This plate closes the idle end of an enclosed linear axis, 500 a year. It carries no load, but users take it off to slide nuts into the body's slots, so it must come away alone.

Take the body's end face as x = 0, outward positive, y from the centreline and z from the mounting face. The body is 140 wide and 62 high. Threads M4 wait at y ±44, z = 8 and at y ±28, z = 42.

A steel sealing band, 103 wide with its top at z = 61.65, runs out over the end face and folds down onto a sprung bar. Bar, band, clamp and screw heads together fill z = 52.9 to 61.65 and normally stand out 2.85. The bar can move 0.8 inward and needs room for 1.1 outward. No slit may open above the band's end. The plate must stay clear of the machine's surface and add no more than 8 to the length.

The band's end has to move freely and yet stay roofed, so the plate gets a blind pocket with a lip above it. The pocket is 109 wide, 4 deep and runs from z = 52.4 to 62.1. That leaves 1.15 for the bar's outward movement and 0.45 over the band. The lip above is 1.9 thick, up to the plate's top at z = 64.

With no load to carry, 5 mm of 6061-T6 is enough; 1 mm remains behind the pocket. It is milled from flat bar in two set-ups, as the pocket is on one face and the countersinks are on the other. Four M4 countersunk screws lie flush. The lower edge stands 0.5 above the mounting face, so the plate never lifts the body off the machine. The upper corners are rounded to 4, and anodising covers it all.

The part in CadQuery (millimetres):

```python
"""Far plate. Its lip roofs the band's end. It carries nothing: taken off, it opens all six slots to further nuts."""

import cadquery as cq

WIDTH = 140
SIDE = WIDTH / 2
BAND_W = 103
FAR_PLATE_T = 5
FAR_PLATE_TOP = 64
PLATE_BOTTOM, PLATE_R, PLATE_CHAMFER = 0.5, 4, 1
POCKET_Y, POCKET_TOP, POCKET_R = BAND_W / 2 + 3, 62.1, 2.2
FAR_POCKET, FAR_POCKET_DEPTH = (-POCKET_Y, POCKET_Y, 52.4, POCKET_TOP, POCKET_R), 4
FOOT_SCREW_Y = 44
BOTH = (1, -1)

FAR_SCREW_Y = 28
FAR_SCREW_Z = 42
BASE_END_SCREW_Z = 8
FAR_SCREWS = [(s * y, z) for y, z in ((FOOT_SCREW_Y, BASE_END_SCREW_Z), (FAR_SCREW_Y, FAR_SCREW_Z)) for s in BOTH]
HEAD_M4 = 8.96


def span(u0, u1, v0, v1, radius, depth):
    """A rounded block between these edges, from the YZ plane."""
    return (
        cq.Workplane("YZ")
        .center((u0 + u1) / 2, (v0 + v1) / 2)
        .rect(abs(u1 - u0), abs(v1 - v0))
        .extrude(depth)
        .edges("|X")
        .fillet(radius)
    )


def plate_outline(top):
    """The corners of an end plate: y, z."""
    low = PLATE_BOTTOM + PLATE_CHAMFER
    return [(PLATE_CHAMFER - SIDE, PLATE_BOTTOM), (SIDE - PLATE_CHAMFER, PLATE_BOTTOM), (SIDE, low), (SIDE, top), (-SIDE, top), (-SIDE, low)]


def end_plate(thickness, top, pocket, depth):
    return (
        cq.Workplane("YZ")
        .polyline(plate_outline(top))
        .close()
        .extrude(thickness)
        .edges("|X and >Z")
        .fillet(PLATE_R)
        .cut(span(*pocket, depth))
    )


result = (
    end_plate(FAR_PLATE_T, FAR_PLATE_TOP, FAR_POCKET, FAR_POCKET_DEPTH)
    .copyWorkplane(cq.Workplane("YZ", origin=(FAR_PLATE_T, 0, 0)))
    .pushPoints(FAR_SCREWS)
    .cskHole(4.5, HEAD_M4, 90)
)
```
